- One of two equal fingers with which a robot's air gripper holds a plastic cartridge of 45 g while it is pushed into a housing.
- Datum: middle of the jaw's face; x away from the work, z out of the jaw, mm.
- Jaw: 26 x 38, M5 threads at (0, ±12), 3 mm dowels at (-9, ±12), standing 3 proud.
- Cartridge: a rebate on each side, 10 deep. Its flat is to be gripped at x -8, and its shoulder lies at z 66, facing the jaw.
- The shoulder takes the joining push.
- Gripping force: 125 N at most.
- Screws are put in from the work's side.
- 600 a year.

The cartridge offers only a narrow rebate, so the finger ends in a slim post, 10 mm square. Its side grips the flat and its end, at 66 mm, bears on the shoulder, so the push goes straight down the post and doesn't rely on friction.

The post stands on a base of 26 x 38 mm, the jaw's own size, 18 high. It sits between the two M5 heads with almost 3 mm to each, and its gripping side lies at x -8.

With 125 N in the middle of the rebate, 43 mm above the base, the post's root sees 125 × 43 / 152 = 35 MPa and the tip gives about 0.07 mm. Aluminium 6061 carries that easily and is light. The finger is milled standing up, then turned over, faced to height and drilled for screws and dowels. It is tumbled and anodised.

CAD program (FreeCAD, mm):

```python
"""Pin finger."""

import FreeCAD as App
import Part
from FreeCAD import Vector

CLEAR = {2: 2.4, 2.5: 2.9, 3: 3.4, 4: 4.5, 5: 5.5, 6: 6.6, 12: 14}
DOWEL, SLIP = {3: 8, 4: 10, 5: 12, 6: 12}, 0.02  # a dowel's length; the play of its free end
JAW_PINS = [(-9, -12), (-9, 12)]
JAW_PIN = 3
JAW = (26, 38, 11)
JAW_SCREWS = [(0, -12), (0, 12)]
PIN_FINGER = dict(base=18, high=66, pin=10, back=3)


def dowel_hole(d, spots):
    return [Part.makeCylinder((d + SLIP) / 2, DOWEL[d] / 2, Vector(x, y, 0)) for x, y in spots]


def rounded_block(length, width, height, radius, x=0):
    """A block on z = 0, centred on (x, 0), with rounded upright edges."""
    block = Part.makeBox(length, width, height, Vector(x - length / 2, -width / 2, 0))
    upright = [e for e in block.Edges if e.BoundBox.ZLength > height / 2]
    return block.makeFillet(radius, upright)


def finger_cuts(finger):
    screws = [Part.makeCylinder(CLEAR[5] / 2, finger["base"], Vector(x, y, 0)) for x, y in JAW_SCREWS]
    return screws + dowel_hole(JAW_PIN, JAW_PINS)


f = PIN_FINGER
base = rounded_block(*JAW[:2], f["base"], 2)
pin = rounded_block(f["pin"], f["pin"], f["high"], 2, x=-f["back"])
finger = base.fuse(pin).removeSplitter()
finger = finger.cut(finger_cuts(f))

result = finger
Part.show(result)
```
